- Closes the tray at a spraying drone's arm tip, with the motor on top and its speed controller underneath.
- Datum: the motor's axis, x outward along the arm.
- Tray: its rim is 131 x 67 mm, from x = -82.5 to 48.5. Screws come up at x = -77 and 43, 28.5 mm to each side.
- Motor: flat foot with four M4 threads, 10 mm deep, on a 50 mm circle, at 45° to the arm. Its three leads come down at about x = -69, side by side at 6 mm pitch.
- Controller: flat back, x = -54 to 8, 44 mm wide, with ears fixed at x = -23, ±26 mm. It has to shed its heat into the plate.
- Load: 210 N of lift and 9 N m of torque.
- Spray and rotor wash. 2,400 a year.

A flat plate does three jobs here: lid, motor mount and heat sink. I cut it by laser from 4 mm 6061, which conducts well, to the size of the tray's rim.

The controller lies flat against the underside, on heat-conducting paste. Two of the motor's four screws come under it, so all four are countersunk and leave the face clear. M4 x 12 screws then reach 8 mm into the motor.

The tray and the controller are held by M3 threads in the plate, eight turns each, so no nuts are needed inside the closed tray. A 12 x 20 mm window passes the motor's leads.

Lift bends the plate between its two end rows of screws. At the inner motor screws the moment is 4.5 N m; with both countersinks taken off the width, 130 mm³ is left, which gives 34 MPa.

The part in OpenSCAD (millimetres):

```openscad
// Motor plate.

$fn = 96;

TRAY_X = [-82, 48];
TRAY_W = 66;
PHASE_SLOT_X = -68;
PLATE_SCREWS = [for (x = [-77, 43], y = [-28.5, 28.5]) [x, y]];
PLATE_T = 4;
FOOT_CIRCLE = 50;
ESC_X = [-54, 8];
ESC_EAR_Y = 26;
BOTH = [1, -1];
eps = 0.01;

ESC_SCREWS = [for (s = BOTH) [(ESC_X[0] + ESC_X[1]) / 2, s * ESC_EAR_Y]];
FOOT_SCREWS = [for (i = BOTH, j = BOTH) FOOT_CIRCLE * sin(45) / 2 * [i, j]];
COUNTERSINK = 9.2;
FOOT_HOLE_R = 2.25;

function across(width) = [-width / 2, width / 2];

// A rectangle with round corners, given by its two spans.
module outline(xs, ys, radius) {
    offset(r = radius)
        offset(delta = -radius)
            translate([xs[0], ys[0]])
                square([xs[1] - xs[0], ys[1] - ys[0]]);
}

module plate_blank() {
    linear_extrude(PLATE_T)
        difference() {
            outline(TRAY_X + [-0.5, 0.5], across(TRAY_W + 1), 4);
            outline([PHASE_SLOT_X - 5, PHASE_SLOT_X + 7], across(20), 4);
        }
}

// A through hole with a 90 degree countersink in the underside.
module countersunk_hole(r, sink_r) {
    rotate_extrude()
        polygon([
            [0, -eps],
            [sink_r + eps, -eps],
            [r, sink_r - r],
            [r, PLATE_T + eps],
            [0, PLATE_T + eps]
        ]);
}

difference() {
    plate_blank();

    for (p = concat(PLATE_SCREWS, ESC_SCREWS))
        translate([p[0], p[1], -eps])
            cylinder(d = 3, h = PLATE_T + 1);

    for (p = FOOT_SCREWS)
        translate(p)
            countersunk_hole(FOOT_HOLE_R, COUNTERSINK / 2);
}
```
